Four motor leads, each 1.5 mm thick, leave a motor through a slot in the top wall of its cast end bell. They must not chafe on the metal, and the opening must be closed to IP40.

Take the stator's end face as zero, measured rearwards. The slot is open at zero, where it is 7.9 mm wide, and narrows at 3 degrees a side to 7 mm at its end, 8.4 mm from zero, where both corners are R3.4. The stator closes the open side. The wall is 2.7 mm thick at the stator and 3 mm at the slot's end; its outside lies flush with the stator's top. The part is pushed in from the open side before the stator is fitted, with the leads threaded through it.

The bell reaches about 65 C. We build 20,000 motors a year.

Rubber closes an uneven cast slot that a hard plug would leave open, and EPDM stands 65 C with ease. It is pressed in a shut mould.

The neck follows the slot's taper but is 0.15 mm larger on each side, and it also stands 0.15 mm past the bell's face, so the stator squeezes it shut on the fourth side. A flange of 10.6 × 11.2 mm, 1.2 mm thick, covers the slot from outside and laps 2.1 mm over the stator, hiding the joint.

Inside the wall a half-round catch stands out 0.5 mm, 3.1 mm below the flange, and keeps the grommet from being pulled out with the leads. It is only on the closed end of the slot.

Four leads of 1.5 mm bundle into a circle of 1.5 × 2.41 = 3.6 mm. The hole has that size at its waist and opens to 4.2 mm at both mouths, so the leads can bend without an edge.

The part in build123d (millimetres):

```python
"""Grommet. Squeezed in its notch, its waist snug on the four leads; z = 0 lies on the wall's outside at the stator.

y = 0 lies 4.9 behind the stator's end face, and y points to the stator."""

from math import dist, radians, tan
from build123d import *

SQUARE = 56
INNER_DRAFT = 3
ROOM = 25.3
GROMMET_W, GROMMET_T, GROMMET_R, GROMMET_FRONT, GROMMET_BACK = 10.6, 1.2, 4, 7, 4.2
GROMMET_Z, GROMMET_HOLE_D, GROMMET_HOLE_BACK = 4.9, 4.2, 0.5
GROMMET_WAIST_D = 3.6
NECK_W, NECK_L, NECK_TIGHT, CATCH_H, CATCH_T = 7, 3.1, 0.15, 0.5, 0.8


def outline(points, plane=Plane.XY):
    """A face through points (x, y) or (x, y, corner radius)."""
    if sum(a[0] * b[1] - b[0] * a[1] for a, b in zip(points, points[1:] + points[:1])) < 0:
        points = points[::-1]
    with BuildSketch() as sketch:
        Polygon(*[p[:2] for p in points], align=None)
        for radius in sorted({p[2] for p in points if p[2:]}):
            corners = [p[:2] for p in points if p[2:] == (radius,)]
            fillet([v for v in sketch.vertices() if any(dist((v.X, v.Y), c) < 1e-6 for c in corners)], radius)
    return plane * sketch.sketch


def section(points):
    """A half section (radius, z) to revolve."""
    return outline(points, Plane.XZ)


def level(z):
    return Plane.XY.offset(z)


def lean(height, angle):
    return height * tan(radians(angle))


def grommet_hole():
    mouth, top, bottom = GROMMET_HOLE_D / 2, GROMMET_T, -NECK_L - CATCH_T
    with BuildPart() as hole:
        revolve(section([(0, bottom), (mouth, bottom), (GROMMET_WAIST_D / 2, 0), (mouth, top), (0, top)]), Axis.Z)
    return hole.part


half, neck, front = GROMMET_W / 2, NECK_W / 2 + NECK_TIGHT, GROMMET_Z + NECK_TIGHT
mouth, hole = neck + lean(front + neck, INNER_DRAFT), grommet_hole()
with BuildPart() as grommet:
    extrude(outline([(-half, GROMMET_FRONT, 0.8), (-half, -GROMMET_BACK, GROMMET_R), (half, -GROMMET_BACK, GROMMET_R), (half, GROMMET_FRONT, 0.8)]), GROMMET_T)
    fillet(grommet.faces().sort_by(Axis.Z)[-1].edges(), 0.4)
    extrude(outline([(-mouth, front), (-neck, -neck, neck - 0.1), (neck, -neck, neck - 0.1), (mouth, front)]), -(SQUARE / 2 - ROOM))
    with BuildSketch(level(ROOM - SQUARE / 2)):
        Circle(neck)
        split(bisect_by=Plane.XZ.offset(-0.5))
    extrude(amount=SQUARE / 2 - ROOM - NECK_L)
    with BuildSketch(level(-NECK_L)):
        Circle(NECK_W / 2 + CATCH_H)
        split(bisect_by=Plane.XZ.offset(-0.5))
    extrude(amount=-CATCH_T)
    with Locations((0, -GROMMET_HOLE_BACK)):
        add(hole, mode=Mode.SUBTRACT)

result = grommet.part
```
